Please design the end stop for a joystick in a public exhibit. It must let the stick tilt 10° to each side and, both ways at once, into four clear corners. We make one a year.

The datum is the stick's pivot, with z up. The stop's upper face is at −30.9. Through it passes an acetal nose on the stick: 16 across at 26 below the pivot, tapering by 10° a side down to 38 below. Eight M3 screws come up through the stop parallel to z, at (−20.6, −16.35) and (1.6, −26.65) and at those two points turned by 90°, 180° and 270°.

A visitor's knock of 150 N on the grip, 58.5 above the pivot, arrives here as about 270 N sideways. The nose strikes the stop thousands of times a day, and should do so quietly and without grease.

A square window gives the four corners. At 10° the nose's flank stands upright, 8 × cos 10° + 26 × sin 10° = 12.4 from the axis. A window of 24.9 stops it there, with under 0.1 to spare. Because the flank is upright at the stop, it meets the whole thickness and not one edge.

The plate is 4 mm nylon (PA6). The nose is acetal, and dry acetal squeaks and wears against itself, so a plate of acetal would miss the quiet running without grease; nylon runs well dry against it. The plate is milled, so window and screw holes come from one setting. Nylon takes up moisture and grows by about 0.7% in room air. Each side of the window then stands back another 0.09, and the stick tilts under 0.2° further. The screw holes move out by 0.2, which their play and a slight bend of the screws take up. The window's corners have a 3 mm radius, smaller than the nose's, so in a corner the nose rests on two sides.

Outside it is 64 square. That leaves a frame 19.5 wide round the window, and nearly 4 mm of material outside the outermost 3.2 mm holes. Eight screws share the 270 N, about 34 N each.

The model, in CadQuery:

```python
"""Gate. Its underside lies on z = 0, 34.9 below the stick's pivot; the pivot is over the origin."""

import math
import cadquery as cq

TOP = 610  # height of the exhibit's rim above the floor
PANEL_T = 3
PANEL_PROUD = 2
PLATE_T = 3
TILT, PIVOT_DROP = 10, 12
STICK_PLATE_T = 2
BODY_SIDE = 64
BODY_T = 20
BODY_CORNER = 6
BODY_POCKET = 6
SEAT_T = 2
SPRING_L = 12
ACTUATOR_D = 16
ACTUATOR_CUP_L = 10
ACTUATOR_DEPTH = 8
SWITCH_HOLES = ((-11.1, 5.15), (11.1, -5.15))
SWITCH_AT = (-9.5, -21.5)  # middle of the first of four switches round the stick, each turned by 90 degrees from the last; the stop's screws pass through them
GATE_T = 4  # nylon (PA6), since the nose is acetal, which squeaks against itself
GATE_CORNER = 3
BOARD_HOLE = 3.2
PANEL_TOP = TOP + PANEL_PROUD
SUB_Z = PANEL_TOP - PANEL_T - PLATE_T  # underside of the plate that the joystick hangs from
PIVOT_Z = PANEL_TOP - PIVOT_DROP
BODY_TOP = SUB_Z - STICK_PLATE_T - PIVOT_Z
BODY_LOW = BODY_TOP - BODY_T
SEAT_TOP = BODY_LOW + BODY_POCKET
ACTUATOR_TOP = SEAT_TOP - SEAT_T - SPRING_L + ACTUATOR_DEPTH
NOSE_ROOT = ACTUATOR_CUP_L - ACTUATOR_TOP
GATE_WINDOW = round(ACTUATOR_D * math.cos(math.radians(TILT)) + 2 * NOSE_ROOT * math.sin(math.radians(TILT)), 1) + 0.1
SWITCH_PLACES = [
    cq.Location(cq.Vector(0, 0, 0), cq.Vector(0, 0, 1), 90 * k) * cq.Location(cq.Vector(*SWITCH_AT))
    for k in range(4)
]
SWITCH_SCREW_AT = [
    (place * cq.Location(cq.Vector(*hole))).toTuple()[0] for place in SWITCH_PLACES for hole in SWITCH_HOLES
]

window = cq.Workplane("XY").rect(GATE_WINDOW, GATE_WINDOW).extrude(GATE_T).edges("|Z").fillet(GATE_CORNER)

gate = (
    cq.Workplane("XY")
    .rect(BODY_SIDE, BODY_SIDE)
    .extrude(GATE_T)
    .edges("|Z")
    .fillet(BODY_CORNER)
    .cut(window)
    .faces(">Z")
    .workplane(origin=(0, 0, 0))
    .pushPoints(SWITCH_SCREW_AT)
    .hole(BOARD_HOLE)
)

result = gate
```
